The fixed foot of a drone's outer-rotor motor, 1,600 a year, holds the stator and both bearings and stands on a flat case 62 mm wide, which runs along x. Heights are from the foot's underside: two 6901 bearings (12 × 24 × 6 mm) sit at 4 to 10 and 32 to 38 mm, the stator's 32 mm bore rests at 12 mm and ends at 38 mm, its windings reach down to 5.5 mm, and the spinning ring, 89 mm across, begins at 6 mm. Four M4 screws come up through the case on a 44 mm circle, on the x and y axes; three motor wires pass through a grommet with a 22 mm flange at x 26, y 15; a fan in the rotor draws cooling air up through the foot. It sees 172 N of lift, 6.2 N m of torque, heat and spray.

Almost every surface is round about one axis, so the base is turned from 6061-T6 bar, which also leads heat out of the stator; then it is drilled and tapped in a jig and anodised.

The foot is a disc 90 mm across and 5 mm thick, which leaves 1 mm under the spinning ring and 0.5 mm under the windings. A 36 mm shoulder carries the stator at 12 mm, and above it a 31.95 mm boss centres it. Round the upper bearing the boss keeps a 4 mm wall.

The bearing seats are 24.02 mm, so the outer rings slide in with retaining compound and no pressing force crosses the balls. Between them a 21 mm bore leaves ledges; the lower bearing pushes up against its ledge and so delivers the lift.

Torque loads each M4 screw with 6.2 / 0.022 / 4 = 70 N. A 23 mm hole clears the grommet's flange. Eight 8 mm air holes lie on a 38 mm radius, four along each side of the case, where it doesn't cover them.

CAD program (FreeCAD, mm):

```python
"""Motor base. Its underside lies at z = 48, so a height above the underside is z - 48."""

import math
import FreeCAD as App
import Part
from FreeCAD import Vector

CASE_TOP = 48
MOTOR_PCD = 44
PHASE_HOLE = (26, 15)
PHASE_HOLE_D = 23
INLET_D, INLET_R, INLET_ANGLES = 8, 38, (66, 82, 98, 114)  # cooling air enters on both sides of the case
BASE_D, BASE_TOP, BOSS_D, BOSS_SHOULDER_D, STATOR_SEAT, BOSS_TOP = 90, 53, 32, 36, 60, 86
BEARING_D = 24
BEARING_W = 6
BEARING_Z = (52, 80)
BEARING_LEDGE = 21
BEARING_SEAT = BEARING_D + 0.02  # H7: the outer rings slide in with retaining compound, so no pressing crosses the balls
SIDES = (1, -1)


def sin(angle):
    return math.sin(math.radians(angle))


def cos(angle):
    return math.cos(math.radians(angle))


MOTOR_SCREWS = [(MOTOR_PCD / 2 * cos(a), MOTOR_PCD / 2 * sin(a)) for a in range(0, 360, 90)]


def bores(holes):
    return [Part.makeCylinder(d / 2, depth, Vector(*at)) for at, d, depth in holes]


def turned(profile):
    """The half section through (diameter, z) points, revolved about z."""
    points = [Vector(d / 2, 0, z) for d, z in profile]
    face = Part.Face(Part.makePolygon(points + points[:1]))
    return face.revolve(Vector(0, 0, 0), Vector(0, 0, 1), 360)


BASE_OUTSIDE = [(BOSS_D - 1.05, BOSS_TOP), (BOSS_D - 0.05, BOSS_TOP - 0.5), (BOSS_D - 0.05, STATOR_SEAT), (BOSS_SHOULDER_D, STATOR_SEAT), (BOSS_SHOULDER_D, BASE_TOP), (BASE_D - 1, BASE_TOP), (BASE_D, BASE_TOP - 0.5), (BASE_D, CASE_TOP)]
BASE_UPPER_SEAT = [(BEARING_D + 1, BOSS_TOP), (BEARING_SEAT, BOSS_TOP - 0.5), (BEARING_SEAT, BEARING_Z[1]), (BEARING_LEDGE, BEARING_Z[1])]
BASE_LOWER_SEAT = [(BEARING_D + 1, CASE_TOP), (BEARING_SEAT, CASE_TOP + 0.5), (BEARING_SEAT, BEARING_Z[0] + BEARING_W), (BEARING_LEDGE, BEARING_Z[0] + BEARING_W)]
INLETS = [(INLET_R * cos(a), s * INLET_R * sin(a)) for s in SIDES for a in INLET_ANGLES]
BASE_HOLES = [((*p, CASE_TOP), d, BASE_TOP - CASE_TOP) for p, d in (*((p, 4) for p in MOTOR_SCREWS), (PHASE_HOLE, PHASE_HOLE_D), *((p, INLET_D) for p in INLETS))]

part = turned(BASE_OUTSIDE + BASE_LOWER_SEAT + BASE_UPPER_SEAT[::-1])
part = part.cut(bores(BASE_HOLES))

result = part
Part.show(result)
```
